This is the top lid of a pool robot, over its dirt basket. It opens 120° forward by hand.

Datum: the hinge pin's axis, on the centre line.
- Deck: the joint slopes down forward at 9°, from 24 mm above the axis at the rear edge to 4.4 mm below it at the pin. The opening under the lid is 144 x 174 mm and begins 25 mm behind the axis.
- Rear: a fixed cowl begins 179.9 mm behind the axis, its top 84 mm up.
- Hinge arm: four screws, 32.6 and 54.6 mm behind, 8.5 mm each side, seat 52 mm up.
- Spring catch: two screws, 165.6 mm behind, 7 mm each side, seat 33 mm up. It lets go at about 20 N. Its spring blade, 26 mm wide, stands upright at the lid's rear edge, reaches 58 mm up and bends 2 mm forward.
- Hinge barrels: 6 mm thick, 35 mm long, on the axis.
- Basket: its grip crosses 97.6 mm behind, 43 mm up. The lid must keep it from floating up.
- Blue stripe: glued into a seat 1 mm deep along the middle of the crown, from 156.4 to 7.6 mm behind, 12 mm wide at the rear and 15 mm at the front.

Sun and pool water; black, unpainted. 20,000 a year.

The lid lies in the sun and can't be painted, so it is injection moulded in black ASA, with a 2.8 mm wall. The mould parts along the sloping lower edge, and the whole inside comes off one core.

Fingers need something to pull up on. I sink a pocket 100 mm wide and 21.5 mm long into the rear edge. Two windows, each 26 mm wide, open under its front edge, and fingertips hook through them. Blades of the core form these windows, so they need no side action.

Bosses hang from the crown down to the hinge arm's seat, and two more hang under the pocket for the catch. A rib under the pocket's floor braces each catch boss, since they take the 20 N each time.

A thin rib under the crown ends 1 mm above the basket's grip, so the basket can float up no further than that. The basket alone is a moulding 200 mm tall and can vary by half a millimetre: with a gap of only 0.1 mm, a tall one would stand 0.4 mm into the rib and keep the lid from closing. At 1 mm, half a millimetre is left for the lid and the parts that carry it. The chin is hollowed round the hinge barrels with 0.3 mm to spare.

The model, in build123d:

```python
"""Lid. X points forward, y left and z up; the hinge pin's axis lies at x = 128.6, z = 179."""

import math
from functools import cache
from build123d import *

DRAFT = 0.6
WALL = 2.8
RIB = 2
SEAM_GAP = 0.3
PILOT = 2.8
SMALL_PILOT = 2.3
SMALL_BOSS = 6.6
SEAM_X = -51
HULL_Y = 154
SHELF_Z = 203
SHELF_TILT = 9
SLOT_X, SLOT_Y, SLOT_Z, LID_BEVEL = -28, 50, 237, (5, 1.4)
FINGER_Y, FINGER_Z = (14, 40), 256  # windows under the front edge of the slot
STRIPE_X, STRIPE_W, STRIPE_SEAT = (SLOT_X + 0.2, 121), (12, 15), 1
HINGE_X = 128.6
HINGE_Z = 179
HINGE_PIN = (3, 35)
KNUCKLE_R = 3
KNUCKLE_ROOM = 0.3
LEAF_SCREWS = [74, 96]
LEAF_SCREW_Y = 8.5
LEAF_Z = 231
LATCH_W = 26
LATCH_SCREW = (-37, 7)
LATCH_Z = 212
GRIP_Z = 222


def shelf(x):
    """Height of the sloping joint between deck and lid."""
    return SHELF_Z - (x - SEAM_X) * math.tan(math.radians(SHELF_TILT))


def lid_crown(x, y):
    return 266 - ((x + 10) / 24) ** 2 - (y / 78) ** 2 * (3 + ((x + 50) / 42) ** 2)


def cowl_crown(x, y):
    return 263.3 - ((x + 70) / 50) ** 2 - (y / 78) ** 2 * 4


def level(z):
    return lambda x, y: z


def sloped(at_seam, at_nose, bow=0):
    return lambda x, y: at_seam + (at_nose - at_seam) * (t := (x - SEAM_X) / 187) + 4 * bow * t * (1 - t)


def under(crown, at_seam, at_nose):
    return lambda x, y: crown(x, y) - at_seam - (at_nose - at_seam) * max((x - SEAM_X) / 180, 0) ** 3


LID_ROWS = [(137.5, 104, 114, 0.48, sloped(195, 165)), (137, 103, 113, 0.48, sloped(214, 182, 2)), (136.5, 102, 112, 0.48, sloped(226, 189, 10)), (131, 100, 106, 0.47, sloped(230, 191, 12)),
            (130.5, 98, 103, 0.47, sloped(236, 199, 12)), (130, 93, 94, 0.47, under(lid_crown, 8, 17)), (128.5, 87, 87, 0.47, under(lid_crown, 0, 5)), (123, 79, 80, 0.47, lid_crown),
            (98, 65, 66, 0.45, lid_crown), (50, 48, 49, 0.45, lid_crown), (-2, 30, 30, 0.45, lid_crown), (-54, 10, 10, 0.45, level(262.6))]
TURRET_ROWS = [(131, 122, 146, 0.66, level(150)), (129, 116, 134, 0.63, level(161)), (124.6, 108, 119, 0.55, sloped(171, 165)), (124.4, 103, 111, 0.5, sloped(190, 171)), (124, 100, 107, 0.49, sloped(213, 182))]
HUMP_ROWS = [(-245, 134, 136, 0.72, level(70)), (-244, 133, 135, 0.72, level(92)), (-243, 132, 134, 0.72, level(116)), (-236, 131, 133, 0.7, level(140)), (-217, 127, 130, 0.68, level(160)),
             (-200, 110, 117, 0.68, level(173)), (-178, 104, 105, 0.64, level(190)), (-160, 101, 100, 0.52, level(208)), (-157, 100, 98, 0.45, level(222)), (-156, 99, 97, 0.44, level(238))]
COWL_ROWS = [(-157.5, 100.5, 98.5, 0.45, level(218)), (-156, 99, 97, 0.44, level(236)), (-154, 95, 93, 0.43, level(247)), (-148, 88, 85, 0.41, cowl_crown), (-130, 70, 68, 0.38, cowl_crown),
             (-103, 52, 51, 0.35, cowl_crown), (-75, 32, 32, 0.35, cowl_crown), (-48, 10, 10, 0.35, level(263))]


def lean(height, angle=DRAFT):
    return abs(height) * math.tan(math.radians(angle))


def outline(points):
    """A polygon; a third number rounds that corner."""
    face = Face(Wire.make_polygon([p[:2] for p in points]))
    for x, y, radius in (p for p in points if len(p) > 2 and p[2]):
        face = face.fillet_2d(radius, [face.vertices().sort_by_distance((x, y, 0))[0]])
    return face if face.normal_at().Z > 0 else -face


def oblong(x0, x1, y0, y1, radius=0):
    return outline([(x0, y0, radius), (x1, y0, radius), (x1, y1, radius), (x0, y1, radius)])


def centred(length, width, radius=0, x=0, y=0):
    return oblong(x - length / 2, x + length / 2, y - width / 2, y + width / 2, radius)


def block(x0, x1, y0, y1, z0, z1):
    return Solid.make_box(abs(x1 - x0), abs(y1 - y0), abs(z1 - z0), Plane((min(x0, x1), min(y0, y1), min(z0, z1))))


def rise(face, z0, z1, draft=DRAFT):
    """The face at z0, extruded to z1 and narrowing by the draft."""
    way = (0, 0, abs(z1 - z0))
    face = face if face.normal_at().Z > 0 else -face
    solid = Solid.extrude_taper(face, way, draft) if draft else Solid.extrude(face, way)
    return (solid if z1 > z0 else solid.mirror(Plane.XY)).moved(Pos(0, 0, z0))


def across(face, y0, y1):
    """A side view (x, z), extruded from y0 to y1."""
    return Solid.extrude(Plane.XZ.offset(-y0) * face, (0, y1 - y0, 0))


def post(x, y, root, tip, diameter, draft=DRAFT):
    """A drafted boss or core, with its diameter at the tip."""
    return Solid.make_cone(diameter / 2 + lean(tip - root, draft), diameter / 2, abs(tip - root), Plane((x, y, root), x_dir=(1, 0, 0), z_dir=(0, 0, tip - root)))


def turned(profile):
    """A profile of (radius, z), revolved about z."""
    return Solid.revolve(Plane.XZ * outline(profile), 360, Axis.Z)


def pilot(x, y, mouth, floor, diameter=PILOT):
    """The cored hole of a thread-forming screw, with its lead-in."""
    step = math.copysign(0.4, floor - mouth)
    return turned([(0, mouth), (diameter / 2 + 0.4, mouth), (diameter / 2 + 0.03, mouth + step), (diameter / 2 + 0.03 - lean(floor - mouth), floor), (0, floor)]).moved(Pos(x, y))


def rib(a, b, root, tip, thickness=RIB):
    """A drafted rib from a to b, with its thickness at the root."""
    run = Vector(*b) - Vector(*a)
    return rise(oblong(0, run.length, -thickness / 2, thickness / 2), root, tip).moved(Pos(*a) * Rot(0, 0, math.degrees(math.atan2(run.Y, run.X))))


def both(shapes):
    """The shapes and their twins across the centre plane."""
    return [*shapes, *(shape.mirror(Plane.XZ) for shape in shapes)]


def blend(points, t, degree):
    """The point at t, from 0 to 1, of the even B-spline that has these corners."""
    spans = len(points) - degree
    knots = [min(max(k - degree, 0), spans) / spans for k in range(len(points) + degree + 1)]
    first = min(max(int(t * spans), 0), spans - 1)
    near = points[first:first + degree + 1]
    for r in range(1, degree + 1):
        shares = [(t - knots[first + j]) / (knots[first + j + degree + 1 - r] - knots[first + j]) for j in range(r, degree + 1)]
        near = [a + (b - a) * share for a, b, share in zip(near, near[1:], shares)]
    return near[0]


def contour(row, heel, u):
    """A point of a U-shaped contour that starts and ends at x = heel."""
    tip, seam_half, half, full, height = row
    side = [(heel, seam_half), (heel + 0.25 * (tip - heel), half), (heel + (0.45 + 0.55 * full) * (tip - heel), half), (tip, full * half)]
    x, y, _ = blend([Vector(x, -y) for x, y in side] + [Vector(x, y) for x, y in side[::-1]], u, 3)
    return Vector(x, y, height(x, y))


@cache
def sculpt(name, wall=0):
    """The body skinned over a shell's contours, or with wall the room inside it. It runs past the seam."""
    rows = {"lid": LID_ROWS, "turret": TURRET_ROWS, "hump": HUMP_ROWS, "cowl": COWL_ROWS}[name]
    way = 1 if rows[0][0] > SEAM_X else -1
    heel, steps, marks, tiny = SEAM_X - way * 12, 7 * (len(rows) - 2), 30, 0.004
    meridian = cache(lambda u: [contour(row, heel, u) for row in rows])
    spot = lambda u, v: blend(meridian(u), v, 2)
    sections = []
    for v in (k / steps for k in range(steps + 1)):
        sections.append([])
        for u in (i / marks for i in range(marks + 1)):
            outward = (spot(u + tiny, v) - spot(u - tiny, v)).cross(spot(u, v + 10 * tiny) - spot(u, v - 10 * tiny)).normalized() * way
            x, y, z = spot(u, v) - outward * wall
            x = heel if u in (0, 1) else x
            if v in (0, 1):
                z = rows[-int(v)][4](x, y) - wall * (v == 1 and name in ("lid", "cowl"))
            sections[-1].append(Vector(x, y, z))
    skin = Face.make_surface_from_array_of_points(sections, tol=0.05, min_deg=3, max_deg=3)
    *flanks, first, last = sorted(skin.edges(), key=lambda edge: abs((edge @ 0.5).X - heel) > 0.1)
    chords = [Edge.make_line(edge @ 0, edge @ 1) for edge in (first, last)]
    body = Solid(Shell([skin, Face(Wire([first, chords[0]])), Face(Wire([last, chords[1]])), Face(Wire(flanks + chords))]))
    return body if body.volume > 0 else Solid(Shell([-face for face in body.faces()]))


def above_shelf(lift=0):
    return across(outline([(x, shelf(x) + lift) for x in (-120, 300)] + [(300, 400), (-120, 400)]), -250, 250)


def before_seam(foot):
    """The room of a shell in front of the seam, drafted upward from its foot."""
    return rise(oblong(SEAM_X + SEAM_GAP, 300, -HULL_Y, HULL_Y), foot, 280)


def leaf_screws():
    return [(x, side * LEAF_SCREW_Y) for x in LEAF_SCREWS for side in (1, -1)]


def finger_pocket(wall=0):
    return rise(oblong(SEAM_X - 30, SLOT_X + wall, -SLOT_Y - wall, SLOT_Y + wall, 11 + wall), 268, SLOT_Z - wall, 2)


def stripe_plan(margin=0):
    (rear, front), (narrow, wide) = STRIPE_X, STRIPE_W
    return outline([(rear - margin, -narrow / 2 - margin), (front + margin, -wide / 2 - margin, 5), (front + margin, wide / 2 + margin, 5), (rear - margin, narrow / 2 + margin)])


def latch_screws():
    return [(LATCH_SCREW[0], side * LATCH_SCREW[1]) for side in (1, -1)]


def finger_windows():
    return both([rise(oblong(SLOT_X - 2, SLOT_X + 6, *FINGER_Y), SLOT_Z - 7, FINGER_Z, 1)])


def lid_bevel():
    """What the chamfer takes off the lid's rear edge."""
    width, depth = LID_BEVEL
    section = lambda x, wall: (sculpt("lid", wall) & Plane.YZ.offset(x) * oblong(-200, 200, SHELF_Z - 3, 300)).face().outer_wire()
    return block(SEAM_X, SEAM_X + width, -200, 200, SHELF_Z - 2, 300) - Solid.make_loft([section(SEAM_X, depth), section(SEAM_X + width, -0.2)], True)


def knuckle_room():  # inside the lid's chin
    radius, half = KNUCKLE_R + KNUCKLE_ROOM, HINGE_PIN[1] / 2 + 2 * KNUCKLE_ROOM
    top, foot = HINGE_Z + radius, shelf(HINGE_X) - WALL
    side_view = outline([(HINGE_X - radius, foot), (HINGE_X + radius + lean(top - foot), foot), (HINGE_X + radius, top, radius), (HINGE_X - radius, top)])
    return across(side_view, -2 * half, 2 * half) & rise(centred(4 * radius, 2 * (half + lean(top - foot)), 0, HINGE_X), foot, top + 1)


skin = sculpt("lid", 1.9)
with BuildPart() as lid:
    add(sculpt("lid") & before_seam(160) & above_shelf())
    add([sculpt("lid", WALL) - finger_pocket(2.4), lid_bevel()], mode=Mode.SUBTRACT)
    # bosses of hinge and latch, and the rib that holds the basket down
    add([shape & skin for shape in [post(x, y, 260, LEAF_Z, SMALL_BOSS) for x, y in leaf_screws()] + [rib((17, 0), (45, 0), 268, GRIP_Z + 1, 2.2)]]
        + [post(x, y, SLOT_Z - 1, LATCH_Z, SMALL_BOSS) for x, y in latch_screws()] + [rib((x, y), (SLOT_X + 1, y), SLOT_Z - 1, LATCH_Z + 2) for x, y in latch_screws()])
    add([finger_pocket(), *finger_windows(), knuckle_room(), block(SEAM_X - 1, SEAM_X + 6, -LATCH_W / 2 - 0.6, LATCH_W / 2 + 0.6, SLOT_Z - 3, SLOT_Z)] + [pilot(x, y, LEAF_Z, lid_crown(x, y) - 5, SMALL_PILOT) for x, y in leaf_screws()]
        + [pilot(x, y, LATCH_Z, SLOT_Z - 2.4, SMALL_PILOT) for x, y in latch_screws()], mode=Mode.SUBTRACT)
    add(rise(stripe_plan(0.15), 225, 270, 0).fuse(block(SLOT_X - 2, SLOT_X + 1, -STRIPE_W[0] / 2 - 0.15, STRIPE_W[0] / 2 + 0.15, 225, 270)) - sculpt("lid", STRIPE_SEAT), mode=Mode.SUBTRACT)

result = lid.part
```
